In a pneumatic gripper this piece turns the piston's 12.5 mm lift into 10 mm of travel at each of two jaws, in both directions. Heights are from the gripper's base, piston down.
- Channel for its upper part: floor at 32, cover at 53.
- Each jaw has an oblique T-slot, 11.4 wide and 4.15 deep, behind lips 3.5 thick with a 6.2 gap between them. The slot's outer face lies 23.1 from the axis at height 32.5. Room between the jaws' flanks is 12.4.
- Guide: a greased 12 mm bronze bore from 21 to 31.9, with an O-ring.
- Piston: seat 12 round with flats 10 apart, 3 deep, floor at 5.5; an M6 x 20 screw comes up through a 4 mm web. A 6 x 1 O-ring round the screw, in the stem's end face, seals the joint.
- Force: 1,242 N down, 1,333 N up, at times all on one jaw.
- 800 a year.

Travel sets the slope: atan(10 / 12.5) = 38.7° from upright. The channel sets the height: 21, less 12.5 of stroke and 0.5 clear at each end, leaves a 7.5 head.

Each hook is 4 thick and 11 wide on a 5 mm web. With the jaws closed, its inner faces bear on about 46 mm². With all 1,242 N on one jaw and no friction, that is 1,242 / 0.625 / 46 = 43 MPa, easy for a hardened face.

Head and stem are one piece of 16MnCr5: sawn from flat bar, the stem turned, the hooks milled from both flanks, then case-hardened and ground. The stem measures 11.97. Its grinding undercut is only 1 long, so the top of the bush still has a full surface to bear on.

Two flats at the end clock the piston, and slope out so that the O-ring passes unharmed. The M6 thread starts 7 deep, which gives the screw length to stretch and keep its preload.

The part in FreeCAD (millimetres):

```python
"""Wedge. z = 0 is the head's underside, 32.5 above the gripper's base with the piston down."""

import FreeCAD as App
import Part
from FreeCAD import Vector
from math import atan, cos, degrees, radians, sin, tan

M6_D, M6_CORE = 6, 5
JAW_STROKE = 10
PISTON_STROKE = 12.5
RAMP = degrees(atan(JAW_STROKE / PISTON_STROKE))  # the hooks' lean from upright
LENGTH = 120
HEIGHT = 53
GUIDE_Z = 32
RECESS_H = 5.5
SPIGOT_H = 3.1
SPIGOT_TOP = RECESS_H + SPIGOT_H
LEAD_ANGLE = 30
PISTON_H = 6.9
PISTON_LIFT = 0.2
PISTON_Z = SPIGOT_TOP + PISTON_LIFT
DISH_DEEP = 7.2
DISH_Z = PISTON_Z + PISTON_H - DISH_DEEP
STEM_D, STEM_FLATS, STEM_PLAY, STEM_SEAT_DEEP = 12, 10, 0.03, 3  # the stem's end centres the piston, and its flats clock it
STEM_END_Z = DISH_Z - STEM_SEAT_DEEP
PISTON_HOLE_D = 6.2
SMALL_GLAND = 0.8
JOINT_GROOVE_D = 8.5
WEDGE_L, WEDGE_W, WEDGE_GAP = 44, 12, 0.5  # the head stops this short of the guide's floor and of the top plate
WEDGE_Z, WEDGE_H = GUIDE_Z + WEDGE_GAP, HEIGHT - GUIDE_Z - PISTON_STROKE - 2 * WEDGE_GAP
RAMP_X, HOOK_T, HOOK_W, WEB_W, GROOVE_W = 23, 4, 11, 5, 4  # the ramp, drawn on past the head's blunt end, reaches the underside's level at RAMP_X
GROOVE_R, HOOK_LEAD = 0.5, 0.5  # root of the hooks, and lead-in of their tips
STEM_L = WEDGE_Z - STEM_END_Z
STEM_LEAD = 0.35
UNDERCUT_R, UNDERCUT_DEEP, UNDERCUT_W, UNDERCUT_ANGLE = 0.5, 0.2, 1, 25  # grinding undercut, short so that the bush's upper land bears
TAP_DEEP, TAP_DRILLED, STRETCH_L = 18, 20, 7  # the thread starts deep, so that the screw stretches and keeps its preload
SIDES = (-1, 1)


def ramp_plane(z, side=1):
    """The outer face of a hook whose head stands at z: x runs up the slope, and z points into the jaw."""
    a = radians(RAMP)
    x_dir = Vector(-side * sin(a), 0, cos(a))
    z_dir = Vector(side * cos(a), 0, sin(a))
    return App.Placement(Vector(side * RAMP_X, 0, z), App.Rotation(x_dir, Vector(0, -side, 0), z_dir, "ZXY"))


def polygon_face(points):
    return Part.Face(Part.makePolygon(points + points[:1]))


r = (STEM_D - STEM_PLAY) / 2
root = r - UNDERCUT_DEEP

# Head: two ramps, each made a T-shaped hook by a groove in either flank
wedge = Part.makeBox(WEDGE_L, WEDGE_W, WEDGE_H, Vector(-WEDGE_L / 2, -WEDGE_W / 2, 0))
for side in SIDES:
    ramp = ramp_plane(0, side).toMatrix()
    cutters = [Part.makeBox(WEDGE_L, WEDGE_W, WEDGE_H, Vector(-WEDGE_L / 2, -WEDGE_W / 2, 0))]
    for s in SIDES:
        y = s * (HOOK_W + WEDGE_W) / 2 - WEDGE_W / 2
        cutters.append(Part.makeBox(WEDGE_L, WEDGE_W, HOOK_T, Vector(-WEDGE_L / 2, y, -HOOK_T)))
        y = s * (WEB_W + WEDGE_W) / 2 - WEDGE_W / 2
        groove = Part.makeBox(WEDGE_L, WEDGE_W, GROOVE_W, Vector(-WEDGE_L / 2, y, -HOOK_T - GROOVE_W))
        cutters.append(groove.makeFillet(GROOVE_R, [e for e in groove.Edges if abs(e.Length - WEDGE_L) < 0.01]))
    for cutter in cutters:
        wedge = wedge.cut(cutter.transformed(ramp))
wedge = wedge.removeSplitter()
tips = [e for e in wedge.Edges
        if abs(abs(e.CenterOfMass.y) - HOOK_W / 2) < 0.01 and e.CenterOfMass.z < WEDGE_H / 4]
wedge = wedge.makeChamfer(HOOK_LEAD, tips)

# Stem, with a grinding undercut below the head and a lead-in for the seal
profile = polygon_face([
    Vector(0, 0, 0),
    Vector(0, 0, -STEM_L),
    Vector(r - STEM_LEAD, 0, -STEM_L),
    Vector(r, 0, STEM_LEAD / tan(radians(LEAD_ANGLE)) - STEM_L),
    Vector(r, 0, -UNDERCUT_W),
    Vector(root, 0, UNDERCUT_DEEP / tan(radians(UNDERCUT_ANGLE)) - UNDERCUT_W),
    Vector(root, 0, -UNDERCUT_R),
    Vector(root + UNDERCUT_R, 0, 0),
])
circle = Part.Circle(Vector(root + UNDERCUT_R, 0, -UNDERCUT_R), Vector(0, 1, 0), UNDERCUT_R)
profile = profile.cut(Part.Face(Part.Wire(circle.toShape())))
stem = profile.Faces[0].revolve(Vector(0, 0, 0), Vector(0, 0, 1), 360)
wedge = wedge.fuse(stem).removeSplitter()
wedge = wedge.common(Part.makeBox(LENGTH, WEDGE_W, 2 * HEIGHT, Vector(-LENGTH / 2, -WEDGE_W / 2, -HEIGHT)))

# Its end: two flats that run out on a slope for the seal to pass, the joint seal's gland, and the deep thread
flat_top, slope = STEM_SEAT_DEEP - STEM_L, (STEM_D - STEM_FLATS + STEM_PLAY) / 2 / tan(radians(LEAD_ANGLE))
y = (STEM_FLATS - STEM_PLAY) / 2
flat = polygon_face([
    Vector(-STEM_D / 2, y, flat_top),
    Vector(-STEM_D / 2, y, -STEM_L),
    Vector(-STEM_D / 2, STEM_D / 2, -STEM_L),
    Vector(-STEM_D / 2, STEM_D / 2, flat_top + slope),
]).extrude(Vector(STEM_D, 0, 0))
wedge = wedge.cut(flat).cut(flat.mirror(Vector(0, 0, 0), Vector(0, 1, 0)))
for d, deep in (
    (JOINT_GROOVE_D, SMALL_GLAND),
    (PISTON_HOLE_D, STRETCH_L),
    (M6_D, TAP_DEEP),
    (M6_CORE, TAP_DRILLED),
):
    wedge = wedge.cut(Part.makeCylinder(d / 2, deep, Vector(0, 0, -STEM_L)))

result = wedge.removeSplitter()
Part.show(result)
```
